A radio board in a sealed toy boat makes 1.25 W. Carry that heat down to the floor, which water cools from outside. Heights are from the floor; y is measured outward from the capsule's axis, x across it.

1. The board's underside is at 21.8 mm. Its hot area lies between y = −3 and 11.5, within x = ±8.2. A pad squeezed to 0.4 mm lies under it.
2. A pad squeezed to 0.8 mm lies on the floor. The floor is usable from y = 14.9 to a radius of 24 mm.
3. Between them stands a plastic plate, its outer face at y = 12.0, with a notch 16.6 mm wide at the top, its floor at 20.8 mm with a 0.5 mm chamfer along the outer edge. A 3.0 mm boss on it, at x = 2.7 and height 5.3, can carry the part; another begins at x = 9.0. Inward of the plate two ribs, at x = ±3.9, rise to about 20.8 mm too.
4. Floor bosses, 4.2 mm across, stand at x = ±11.3, y = 15.7.
5. The antenna lies outboard: no metal beyond y = 14 near the board.
6. 50,000 a year, with no extra fasteners.

Heat has to go down, past a plate and out onto the floor. A strip bent into a Z does that in one piece. Soft, nearly pure aluminium conducts well and bends without cracking.

The sheet is 0.6 mm thick and 16.4 mm wide, which passes the notch and misses the second boss by 0.8 mm. From pad to pad it is 21.4 − 0.8 = 20.6 mm high. At 225 W/m K the upright costs 0.0206/(225 × 9.8e-6) × 1.25 = 12 K.

The top flange starts at y = −3 and turns down at 12.7 mm, short of the antenna's zone. Its underside, at 21.8 − 0.4 − 0.6 = 20.8 mm, lies on the notch's floor and the ribs. The upright stands 0.1 mm off the plate. A 3.2 mm hole hangs it on the boss, so it needs no screw; the pads hold it at both ends.

The foot stays narrow between the floor bosses. From y = 18.3 it widens to 26 mm, within a radius of 23.8 mm, which gives the lower pad about 165 mm². Both bends have an inside radius of 0.6 mm; the chamfer on the notch's edge makes room for the upper one.

CAD program (CadQuery, mm):

```python
"""Heat spreader. A Z of sheet. It hangs on a boss of the plastic plate, and is drawn in place: the floor from which the brief counts heights is at z = 23.6 (RECESS_FLOOR)."""

import math
import cadquery as cq

PLAY = 0.2  # across a fit between moulded pieces: twice what the moulds hold
TUB_WALL = 1.2
TUB_BASE = 22.6
TUB_FLOOR = TUB_BASE + TUB_WALL
PIVOT_Z = 16
MODULE = 0.4
SECTOR_Z = 54
PINION_Z = 12
MIDDLE_AT = 78
PIN_BOSS = 3
PLATE_T = 1.2
FRAME_Y = 10.8
BOARD_Z = 45.4
PAD_R = 1.5
BOARD_PAD_T = 0.5
FLOOR_PAD_T = 1
PAD_SQUEEZE = 0.2
FLOOR_RECESS = 0.2
SPREADER_T, SPREADER_W, SPREADER_FROM = 0.6, 16.4, -3
SOLE_FROM, SOLE_WIDENS, SOLE_HALF, SOLE_R = 14.9, 18.3, 13, 23.8  # the foot widens beyond the floor's bosses


def polar(radius, angle, origin=(0, 0)):
    return origin[0] + radius * math.cos(math.radians(angle)), origin[1] + radius * math.sin(math.radians(angle))


MIDDLE = polar(MODULE * (SECTOR_Z + PINION_Z) / 2, MIDDLE_AT, (0, PIVOT_Z))
RECESS_FLOOR = TUB_FLOOR - FLOOR_RECESS
BED_Z = RECESS_FLOOR + FLOOR_PAD_T * (1 - PAD_SQUEEZE)  # the spreader's foot stands here, on the squeezed pad
SPREADER_TOP = BOARD_Z - BOARD_PAD_T * (1 - PAD_SQUEEZE)
SPREADER_Y = FRAME_Y + PLATE_T + PLAY / 2  # inner face of its upright


def sole(start):
    """The foot of the heat spreader from y = start outward."""
    half = SPREADER_W / 2
    side_end = math.sqrt(SOLE_R**2 - SOLE_HALF**2)
    return (
        cq.Workplane("XY", origin=(0, 0, BED_Z))
        .moveTo(-half, start)
        .lineTo(half, start)
        .lineTo(half, SOLE_WIDENS)
        .lineTo(SOLE_HALF, SOLE_WIDENS)
        .lineTo(SOLE_HALF, side_end)
        .threePointArc((0, SOLE_R), (-SOLE_HALF, side_end))
        .lineTo(-SOLE_HALF, SOLE_WIDENS)
        .lineTo(-half, SOLE_WIDENS)
        .close()
        .extrude(SPREADER_T)
        .edges("|Z and (not <Y)")
        .fillet(SPREADER_T)
    )


inner, outer, under = SPREADER_Y, SPREADER_Y + SPREADER_T, SPREADER_TOP - SPREADER_T
spreader = (
    cq.Workplane("YZ")
    .polyline([
        (SPREADER_FROM, under), (inner, under), (inner, BED_Z), (SOLE_FROM, BED_Z),
        (SOLE_FROM, BED_Z + SPREADER_T), (outer, BED_Z + SPREADER_T), (outer, SPREADER_TOP), (SPREADER_FROM, SPREADER_TOP),
    ])
    .close()
    .extrude(SPREADER_W / 2, both=True)
)
for corner, radius in (((inner, under), 1), ((outer, BED_Z + SPREADER_T), 1), ((outer, SPREADER_TOP), 2), ((inner, BED_Z), 2)):
    spreader = (
        spreader.edges("|X")
        .edges(cq.selectors.NearestToPointSelector((0, *corner)))
        .fillet(radius * SPREADER_T)
    )
spreader = spreader.faces("<Y").edges("|Z").fillet(PAD_R)
spreader = spreader.union(sole(SOLE_FROM))

pin_hole = (
    cq.Workplane("XZ", origin=(0, outer, 0))
    .center(*MIDDLE)
    .circle((PIN_BOSS + PLAY) / 2)
    .extrude(SPREADER_T)
)
result = spreader.cut(pin_hole)
```
